This plate closes a pool cleaner's rear water chamber for good, tight at 2 bar (about 450 N), and carries two outlets. Origin on the floor under the suction tube, y forward, z up, mm. All ovals are centred at z 73.

- Chamber rim: outside 38 x 88. A step 36.3 x 86.3 runs from y -98.8 back to -100, then a tongue 35.6 x 85.6 to -100.8. It is PBT-GF30.
- Tail hose, 9.5 bore and 14 outside, at z 100, clamped. A 10-32 thumb screw from below at y -119.5 throttles it.
- Thrust nozzle at z 42: a 13 mm ball centred at y -107.2, on an O-ring 8 x 2.5. A retainer with an M18 x 1.5 thread holds it.
- A grille with an oval opening 38.4 x 88.4 and a lip 2 thick, y -102 to -104, has to be held round the plate and come off for service.

40,000 a year. Moulds have no unscrewing cores.

A permanent seal to a PBT-GF30 rim points to the same material and an ultrasonic weld. The plate's skin, 1.15 mm thick, overlaps the step by 0.3 mm and melts 1.2 mm down it. Round some 200 mm of seam, 450 N shear the weld with 450 / (1.2 × 200) = 1.9 MPa. A groove beyond the tongue catches the flash. The model shows the plate before the weld, and the brief places screw, ball and grille to suit; the melting brings them all 1.2 mm further forward.

Both outlets are moulded on. The hose pushes over a barb 20 mm long. A boss under its root holds a brass insert for the throttle screw, whose tip rises into the bore. The nozzle's boss has a seat for the O-ring and a plain bore, which is tapped M18 x 1.5 after moulding because the mould can't unscrew. The bore is moulded 16.5 mm wide, opening to 16.6 at its mouth for draft: at the thread's full 18 mm the tap would have nothing to cut.

For the grille, a flange stands in front of its lip and four ramped catches, 6 mm wide, behind it. Each overlaps the lip by 0.5 mm, with a ramp on both sides, so the grille snaps on and can be prised off. Windows in the flange let the mould reach the ramps.

The model, in CadQuery:

```python
"""Oval plate. Closes the rear chamber; carries the tail's barb with its throttle, the thrust jet's socket, and the grille between a flange and four catches, off which it can be prised."""

import cadquery as cq

DRAFT = 0.7
THREAD_10 = 4.83
INSERT_D, INSERT_L, BOSS_D = 6.4, 7, 11  # the hole for a heat-set insert
WELD_SKIN = 1.15
WELD_SINK = 1.2
WELD_LEAD = 0.8
FLASH_TRAP = 0.3
WELD_REBATE = WELD_LEAD + WELD_SINK + FLASH_TRAP
OVAL_A, OVAL_B, OVAL_Z, OVAL_Y = 20, 45, 73, -104
GRILLE_LIP = 0.8
LIP_T = 2
FLANGE_W = 1.6
CATCH_H, CATCH_W, CATCH_STEP = 0.5, 6, 18  # four catches on the oval plate hold the grille's lip
DUCT_WALL = 2.2
TAIL_Z = 100
THRUST_Z = 42
CHAMBER_EDGE = -1
CHAMBER_SEAM_Y = -100
GLAND_D = 18
GLAND_PITCH = 1.5
BALL_SEAL_BORE, BALL_SEAL_CORD = 8, 2.5  # the ball squeezes the cord by 0.53, or 21%, into the corner of its seat
VALVE_Y = -119.5
VALVE_BOSS = 14
HOSE_R = 7
HOSE_BORE = 4.75


def astern(y, z=0.0):
    """A workplane that looks backward: u to the right, v up."""
    return cq.Workplane("XZ", origin=(0, y, z))


def turned(profile, z):
    """An (r, depth) profile revolved about the line that runs astern from the plate at height z."""
    plane = cq.Plane(origin=(0, OVAL_Y, z), xDir=(1, 0, 0), normal=(0, 0, -1))
    return cq.Workplane(plane).polyline(profile).close().revolve(360, (0, 0), (0, 1))


def upright(profile, y):
    """An (r, z) profile revolved about a vertical axis."""
    return astern(y).polyline(profile).close().revolve(360, (0, 0), (0, 1))


def drafted(width, z0, z1, y0, y1):
    """A rectangle at y0 drawn out astern to y1, narrowing by the draft."""
    return astern(y0, (z0 + z1) / 2).rect(width, z1 - z0).extrude(y0 - y1, taper=DRAFT)


def oval_plug(grow0, y0, grow1, y1):
    return (
        astern(y0, OVAL_Z)
        .ellipse(OVAL_A + grow0, OVAL_B + grow0)
        .workplane(offset=y0 - y1)
        .ellipse(OVAL_A + grow1, OVAL_B + grow1)
        .loft(ruled=True)
    )


def oval_prism(grow, y0, y1):
    return astern(y0, OVAL_Z).ellipse(OVAL_A + grow, OVAL_B + grow).extrude(y0 - y1)


OVAL_T = 2.2
TAIL_BOSS = 21.5
SOCKET_BOSS = 11.5
BARB_END = 42
SEAL_SEAT = -3
GLAND_FLOOR = 0.3
GLAND_THREAD = 2.55  # the tap's full threads end here; the bore is moulded at their core diameter


def valve_hole():
    """The throttle screw's insert, and its way up into the tail's bore."""
    mouth = TAIL_Z - VALVE_BOSS
    end = mouth + INSERT_L
    pocket = [
        (0, mouth - 1),
        (INSERT_D / 2 + 0.055, mouth - 1),
        (INSERT_D / 2 - 0.035, end),
        (INSERT_D / 2 - 0.15, end),
        (INSERT_D / 2 - 0.15 - 0.011 * 0.5, end + 0.5),
        (0, end + 0.5),
    ]
    core = (THREAD_10 + 0.5) / 2
    way = [(0, mouth), (core, mouth), (core - 0.01 * VALVE_BOSS, TAIL_Z), (0, TAIL_Z)]
    return upright(pocket, VALVE_Y).union(upright(way, VALVE_Y))


CATCH_CREST_Y = OVAL_Y - 0.55


def at_catches(shape, width):
    """What lies of an oval shape at the four catches."""
    slabs = astern(OVAL_Y, OVAL_Z).rarray(1, 2 * CATCH_STEP, 1, 2).box(60, width, 18)
    return shape.intersect(slabs)


def catch_windows():
    """The gaps in the flange through which the catches' ramps are moulded."""
    edge = oval_plug(CHAMBER_EDGE - 0.12, CHAMBER_SEAM_Y + 1, CHAMBER_EDGE - 0.04, CATCH_CREST_Y)
    return at_catches(oval_prism(4, CHAMBER_SEAM_Y + 1, CATCH_CREST_Y).cut(edge), CATCH_W + 0.6)


# The weld is 1.2 deep and 200 long, so that 2 bar on the plate, 450 N, shears it with 2 MPa.
r, minor, back, half, low = GLAND_D / 2, (GLAND_D - GLAND_PITCH) / 2, SEAL_SEAT - OVAL_T, BOSS_D / 2, TAIL_Z - VALVE_BOSS
seam, edge, crest, seat = CHAMBER_SEAM_Y, CHAMBER_EDGE, CATCH_H - GRILLE_LIP, BALL_SEAL_BORE / 2 + BALL_SEAL_CORD
barb = [
    (0, 1),
    (HOSE_R + 0.1, 1),
    (HOSE_R - 0.1, TAIL_BOSS),
    (HOSE_BORE + 0.45, TAIL_BOSS),
    (HOSE_BORE + 0.15, BARB_END - 5),
    (HOSE_BORE + 0.35, BARB_END - 4.8),
    (HOSE_BORE - 0.4, BARB_END),
    (0, BARB_END),
]
boss = [
    (0, back),
    (r - 1.4, back),
    (r - 0.4, SEAL_SEAT),
    (r - 0.3, -1.6),
    (r + 1.5, 0.2),
    (r + 2.15, 1),
    (r + 2, SOCKET_BOSS),
    (0, SOCKET_BOSS),
]
socket = [
    (0, back - 1),
    (3.5, back - 1),
    (3.5, SEAL_SEAT),
    (seat, SEAL_SEAT),
    (seat + 0.06, GLAND_FLOOR),
    (minor, GLAND_FLOOR),
    (minor, GLAND_THREAD),
    (minor + 0.06, SOCKET_BOSS),
    (0, SOCKET_BOSS),
]
bore = [(0, -0.5), (4.6, -0.5), (4.4, 8.5), (2.9, 10.5), (2.5, BARB_END), (0, BARB_END)]
valve = (
    cq.Workplane("XY", origin=(0, 0, low - 1))
    .polyline([(-half - 0.1, OVAL_Y - 1), (-half + 0.1, VALVE_Y - half), (half - 0.1, VALVE_Y - half), (half + 0.1, OVAL_Y - 1)])
    .close()
    .extrude(VALVE_BOSS + 1)
    .edges("|Z and <Y")
    .fillet(half - 0.4)
    .intersect(drafted(18, low - 0.07, TAIL_Z + 2, OVAL_Y, OVAL_Y - TAIL_BOSS - 2))
)
ramps = (
    oval_plug(edge - 0.3, OVAL_Y + 0.45, crest, CATCH_CREST_Y)
    .union(oval_prism(crest, CATCH_CREST_Y, CATCH_CREST_Y - 0.3))
    .union(oval_plug(crest, CATCH_CREST_Y - 0.3, edge - 0.2, OVAL_Y - OVAL_T + 0.05))
    .cut(oval_prism(edge - 1, seam, OVAL_Y - 9))
)

plate = (
    oval_plug(edge, seam, edge - 0.1, OVAL_Y - OVAL_T)
    .union(oval_prism(FLANGE_W, seam, OVAL_Y + LIP_T))
    .cut(catch_windows())
    .union(at_catches(ramps, CATCH_W))
    .cut(oval_prism(edge - WELD_SKIN, seam, seam - WELD_REBATE))
    .cut(oval_prism(edge - DUCT_WALL, seam, OVAL_Y))
    .union(turned(barb, TAIL_Z))
    .union(turned(boss, THRUST_Z))
    .union(valve)
    .cut(turned(bore, TAIL_Z))
    .cut(turned(socket, THRUST_Z))
    .cut(valve_hole())
    .cut(drafted(6.4, low + 2.4, low + 7.4, OVAL_Y + 0.5, OVAL_Y - 9.5))
)

result = plate
```
